The floor and end walls of a bench shaker's case; 1,000 a year. Origin: midway between the feet, on the underside; x right, y rearward, z up, mm.

- Feet below and drive pillars above: M6 screws at x, y ±195.
- Cover: 493.6 wide inside, deck underside at z 77.8, edges at y ±250 turned down 8; M6 threads in the sides at y ±190, z 17.
- Front panel: eight 3.5 mm screws, x ±80 and ±220, z 14 and 66. Cable grommet, 10 mm hole, x 116, z 47.
- Hatch: opening 180 × 326 at (0, -50); M4 threads at x ±97, y -200, -50, 100.
- Rear: mains inlet 28 × 33 at x -130, z 42, M3 threads 40 apart; USB 14 × 13 at x 65, z 17.5; D-sub at x 113, z 17.9.
- Circuit board: M3 screws at x -50, 50, 140, y 165 and 223; underside at z 10.
- M4 studs at (-110, 175), (-145, 175), (-78, 170); cable ties along x 116 and at (-205, 225).
- Cooling air enters at the rear; no gap over 12 mm. Spills, ethanol.

The pillars stand directly over the feet, so the floor is only clamped between them and can be thin. I use 1.52 mm DC01 steel, laser-cut, folded and powder-coated, with the earth points masked.

The front and rear walls rise to the deck's underside and end in 14 mm lips, which stiffen them and support the deck. The side walls are only 32 mm high, enough for the cover's screws; the cover closes the rest. The walls stop short of the corners by one bend, so that the four folds don't meet.

Sheet this thin holds no useful thread. The holes for the hatch, cover and inlet threads and for the board's standoffs are therefore sized for clinched hardware. The rear wall has twenty air slots, 4 × 52 mm: narrow enough to keep fingers out. The rear wall stands 8 mm inside the deck's rear edge, which keeps sockets and slots under the deck.

The part in FreeCAD (millimetres):

```python
"""Base pan. Here z = 0 is the bench, 10 mm below the brief's origin; x and y are the same."""

import math

import FreeCAD as App
import Part
from FreeCAD import Vector

WIDTH = 496
DEPTH = 500
FLOOR_Z, DECK_Z = 10, 89
COVER_T = 1.21
SIDE_SCREW_YS = (-190, 190)
SIDE_SCREW_Z = 27
STUD_D = 4
PAN_T, PAN_R, PAN_LIP = 1.52, 1.5, 14
PAN_X, PAN_FRONT, PAN_REAR = WIDTH / 2 - COVER_T - 0.3, COVER_T + 0.5 - DEPTH / 2, DEPTH / 2 - 8
PAN_SIDE_Z = 42
PAN_TOP_Z = DECK_Z - COVER_T
FEET = [(x, y) for x in (-195, 195) for y in (-195, 195)]
HATCH_AT = (0, -50)
HATCH = (180, 326)
HATCH_LAP = 14
HATCH_SCREWS = [(side * (HATCH[0] + HATCH_LAP) / 2, HATCH_AT[1] + y) for side in (-1, 1) for y in (-150, 0, 150)]
VENT_W, VENT_L, VENT_PITCH, REAR_VENT_X, REAR_VENT_Z = 4, 52, 8, 200, 48
PAN_STUDS = [(-110, 175), (-145, 175)]
CAPACITOR_AT = (-78, 170)
LOOM_X, GROMMET_Z, GROMMET_D = 116, 57, 10
FLOOR_TIES, EARTH_TIE = [(LOOM_X, y) for y in (115, 10, -95, -200)], (-205, 225)
INLET_X, INLET_Z, INLET_CUT, INLET_PITCH = -130, 52, (28, 33), 40
BOARD_AT = (45, 200)
BOARD_T = 1.6
BOARD_Z = FLOOR_Z + 10
BOARD_HOLES = [(x, y) for x in (-95, 5, 95) for y in (-35, 23)]
USB_X, USB_Z, USB_CUT = 20, 27.5, (14, 13)
DSUB_X, DSUB, DSUB_PITCH, DSUB_CUT = 68, (30.8, 12.5, 12.7), 25, (19.5, 10.5)  # nine-pin D-sub, IEC 60807-3
DSUB_Z = BOARD_Z + BOARD_T + DSUB[1] / 2
CHIN_Z = 47
PANEL_SCREWS = {(x, z): 18 if x > 0 and z > CHIN_Z else 13 for x in (-220, -80, 80, 220) for z in (24, 76)}  # the values are lengths of the front panel's screw bosses, not used here
CLEAR, CLINCH_HOLE = {3: 3.4, 4: 4.5, 5: 5.5, 6: 6.6}, {3: 4.2, 4: 5.4, 6: 8.7}
CUT_T = 4 * PAN_T  # length of the hole cutters, centred on the sheet's outer face


def xz_plane(y):
    """Placement that stands an XY profile up across the pan, at y."""
    return App.Placement(Vector(0, y, 0), App.Rotation(Vector(1, 0, 0), 90))


def yz_plane(x):
    """Placement that stands an XY profile up along the pan, at x."""
    return App.Placement(Vector(x, 0, 0), App.Rotation(Vector(1, 1, 1), 120))


def fillet_polyline(points, radius):
    """Edges of an open polyline with its square corners rounded."""
    edges, start = [], points[0]
    for before, corner, after in zip(points, points[1:], points[2:]):
        u, v = (before - corner).normalize(), (after - corner).normalize()
        a, b = corner + u * radius, corner + v * radius
        mid = corner + (u + v) * (radius * (1 - math.sqrt(0.5)))
        edges += [Part.LineSegment(start, a).toShape(), Part.Arc(a, mid, b).toShape()]
        start = b
    return edges + [Part.LineSegment(start, points[-1]).toShape()]


def folded(plane, path, t, r, length):
    """Sheet of thickness t and inner radius r; path is its outer face, with the metal on the left."""
    outer = [Vector(x, y, -length / 2) for x, y in path]
    lefts = [Vector(a.y - b.y, b.x - a.x, 0).normalize() for a, b in zip(outer, outer[1:])]
    inner = [outer[0] + lefts[0] * t]
    inner += [p + (m + n) * t for p, m, n in zip(outer[1:], lefts, lefts[1:])]
    inner.append(outer[-1] + lefts[-1] * t)
    edges = fillet_polyline(outer, r + t)
    edges.append(Part.LineSegment(outer[-1], inner[-1]).toShape())
    edges += fillet_polyline(inner[::-1], r)
    edges.append(Part.LineSegment(inner[0], outer[0]).toShape())
    sheet = Part.Face(Part.Wire(edges)).extrude(Vector(0, 0, length))
    return sheet.transformed(plane.toMatrix())


def round_hole(x, y, d):
    return Part.makeCylinder(d / 2, CUT_T, Vector(x, y, -CUT_T / 2))


def rectangular_hole(x, y, size, r):
    w, h = size
    box = Part.makeBox(w, h, CUT_T, Vector(x - w / 2, y - h / 2, -CUT_T / 2))
    return box.makeFillet(r, [e for e in box.Edges if e.BoundBox.ZLength > CUT_T / 2])


def slot_hole(start, end, width):
    """Slot between the centres of its two round ends."""
    a, b = Vector(*start, -CUT_T / 2), Vector(*end, -CUT_T / 2)
    u = (b - a).normalize() * (width / 2)
    n = Vector(-u.y, u.x, 0)
    wire = Part.Wire([
        Part.LineSegment(a - n, b - n).toShape(),
        Part.Arc(b - n, b + u, b + n).toShape(),
        Part.LineSegment(b + n, a + n).toShape(),
        Part.Arc(a + n, a - u, a - n).toShape(),
    ])
    return Part.Face(wire).extrude(Vector(0, 0, CUT_T))


def pan_holes():
    """The holes of each face; on the walls, y is the height."""
    floor = [round_hole(x, y, CLEAR[6]) for x, y in FEET]
    floor += [round_hole(x, y, STUD_D) for x, y in PAN_STUDS + [CAPACITOR_AT]]
    floor += [round_hole(BOARD_AT[0] + x, BOARD_AT[1] + y, CLINCH_HOLE[3]) for x, y in BOARD_HOLES]
    floor.append(rectangular_hole(*HATCH_AT, HATCH, 10))
    floor += [round_hole(x, y, CLINCH_HOLE[4]) for x, y in HATCH_SCREWS]
    floor += [round_hole(x + dx, y, 4) for x, y in FLOOR_TIES for dx in (-5, 5)]
    floor += [round_hole(EARTH_TIE[0], EARTH_TIE[1] + dy, 4) for dy in (-5, 5)]

    front = [round_hole(x, z, CLEAR[4]) for x, z in PANEL_SCREWS]
    front.append(round_hole(LOOM_X, GROMMET_Z, GROMMET_D))

    rear = [rectangular_hole(INLET_X, INLET_Z, INLET_CUT, 1)]
    rear += [round_hole(INLET_X + side * INLET_PITCH / 2, INLET_Z, CLINCH_HOLE[3]) for side in (-1, 1)]
    rear.append(rectangular_hole(BOARD_AT[0] + USB_X, USB_Z, USB_CUT, 1))
    dsub_x = BOARD_AT[0] + DSUB_X
    dsub = rectangular_hole(dsub_x, DSUB_Z, DSUB_CUT, 1)
    dsub_slot = slot_hole((dsub_x - DSUB_PITCH / 2, DSUB_Z), (dsub_x + DSUB_PITCH / 2, DSUB_Z), 3.2)
    rear.append(dsub.fuse(dsub_slot).removeSplitter())
    reach = (VENT_L - VENT_W) / 2
    for vent_x in (-REAR_VENT_X, REAR_VENT_X):  # cooling air in
        for k in range(10):
            x = vent_x + (k - 4.5) * VENT_PITCH
            rear.append(slot_hole((x, REAR_VENT_Z - reach), (x, REAR_VENT_Z + reach), VENT_W))

    side = [round_hole(y, SIDE_SCREW_Z, CLINCH_HOLE[6]) for y in SIDE_SCREW_YS]
    return {"floor": floor, "front": front, "rear": rear, "side": side}


holes = pan_holes()
bend, middle = PAN_R + PAN_T, (PAN_FRONT + PAN_REAR) / 2
across = [(-PAN_X, PAN_SIDE_Z), (-PAN_X, FLOOR_Z), (PAN_X, FLOOR_Z), (PAN_X, PAN_SIDE_Z)]
along = [(PAN_FRONT + PAN_LIP, PAN_TOP_Z), (PAN_FRONT, PAN_TOP_Z), (PAN_FRONT, FLOOR_Z),
         (PAN_REAR, FLOOR_Z), (PAN_REAR, PAN_TOP_Z), (PAN_REAR - PAN_LIP, PAN_TOP_Z)]
pan = folded(xz_plane(middle), across, PAN_T, PAN_R, PAN_REAR - PAN_FRONT - 2 * bend)
pan = pan.fuse(folded(yz_plane(0), along, PAN_T, PAN_R, 2 * (PAN_X - bend))).removeSplitter()
for name, plane in (("floor", App.Placement(Vector(0, 0, FLOOR_Z), App.Rotation())),
                    ("front", xz_plane(PAN_FRONT)), ("rear", xz_plane(PAN_REAR)),
                    ("side", yz_plane(PAN_X)), ("side", yz_plane(-PAN_X))):
    pan = pan.cut([hole.transformed(plane.toMatrix()) for hole in holes[name]])

result = pan.removeSplitter()
Part.show(result)
```
